A 37 g anodised aluminium centrifuge rotor with a pointed underside has to stand upright on the bench while its tubes are loaded and its cover is pressed in. Measured from the rotor's flat tip, 9.6 mm across, a 100° cone rises to a belt 34 mm across at 10.2 mm height; the belt is 2 mm high and the body narrows above it. Of the cone, only the part beyond 13.5 mm radius may be touched, since drive flutes lie inside that; a thumb presses down with up to 40 N, as far as 10.8 mm off the axis and 31 mm above the tip, and the rotor may then lean 2° at most, on a footprint within 60 x 60 mm, wiped with 70% ethanol, for 300 rotors a year.

The rotor needs centring, but a conical seat alone would let it roll like a ball joint under an off-centre thumb. So there are two surfaces. A 100° seat bears between 14.5 and 16 mm radius, outside the flutes and outside the thumb's line of force. Above it a 34.4 mm bore surrounds the belt. The rotor pivots about 17 mm above the belt's lower edge, so 0.2 mm of play allows about 0.7° of lean.

A 29 mm opening runs through below the seat. It clears the flutes, and the tip hangs 2.1 mm above the bench. A 0.5 mm chamfer leads the belt in from a shallow 37.5 mm well.

I mill it from acetal plate, which is softer than the anodised rotor and stands ethanol; 300 a year would not repay a mould. Well, bore and seat all open upwards, so one set-up keeps them concentric. The block is 51 mm square and 15.5 mm high, with 6 mm corners.

CAD program (OpenSCAD, mm):

```openscad
// Stand.

$fn = 96;

BELT_D = 34;
TURBINE_ANGLE = 50;  // half of the rotor's 100 degree cone
TIP_D = 9.6;
STAND_W = 51;
STAND_H = 15.5;
STAND_CORNER = 6;
STAND_EDGE = 1.5;
WELL_D = 37.5;
WELL_DEPTH = 1.2;
GUIDE_D = BELT_D + 0.4;  // bore round the belt, which keeps the rotor upright under a thumb
GUIDE_LEAD = 0.5;
SEAT_D = 32;  // upper edge of the conical seat, on the guide's floor
SEAT_DEPTH = 4;
RELIEF_D = 29;  // opening under the seat, clear of the flutes
FOOT_EDGE = 0.3;
TURBINE_SLOPE = 1 / tan(TURBINE_ANGLE);
ROTOR_Z = STAND_H - SEAT_DEPTH - (SEAT_D - TIP_D) / 2 * TURBINE_SLOPE;  // the seated rotor's tip above the bench
eps = 0.01;

// Height of the turbine cone at a radius.
function turbine_z(r) = (r - TIP_D / 2) * TURBINE_SLOPE;

// Round post at a corner, with the foot's chamfer and the top's fillet.
module corner_post() {
    rotate_extrude()
        polygon(concat(
            [[0, 0], [STAND_CORNER - FOOT_EDGE, 0], [STAND_CORNER, FOOT_EDGE]],
            [for (i = [0 : $fn / 4])
                let (a = i * 360 / $fn)
                [STAND_CORNER - STAND_EDGE + STAND_EDGE * cos(a),
                 STAND_H - STAND_EDGE + STAND_EDGE * sin(a)]],
            [[0, STAND_H]]
        ));
}

module block() {
    c = STAND_W / 2 - STAND_CORNER;
    hull()
        for (x = [-c, c], y = [-c, c])
            translate([x, y, 0])
                corner_post();
}

module hollow() {
    rotate_extrude()
        polygon([
            [0, -eps],
            [RELIEF_D / 2 + FOOT_EDGE, -eps],
            [RELIEF_D / 2 + FOOT_EDGE, 0],
            [RELIEF_D / 2, FOOT_EDGE],
            [RELIEF_D / 2, ROTOR_Z + turbine_z(RELIEF_D / 2)],  // relief
            [SEAT_D / 2, STAND_H - SEAT_DEPTH],
            [GUIDE_D / 2, STAND_H - SEAT_DEPTH],  // seat
            [GUIDE_D / 2, STAND_H - WELL_DEPTH - GUIDE_LEAD],
            [GUIDE_D / 2 + GUIDE_LEAD, STAND_H - WELL_DEPTH],
            [WELL_D / 2, STAND_H - WELL_DEPTH],  // guide
            [WELL_D / 2, STAND_H + eps],
            [0, STAND_H + eps]  // well
        ]);
}

difference() {
    block();
    hollow();
}
```
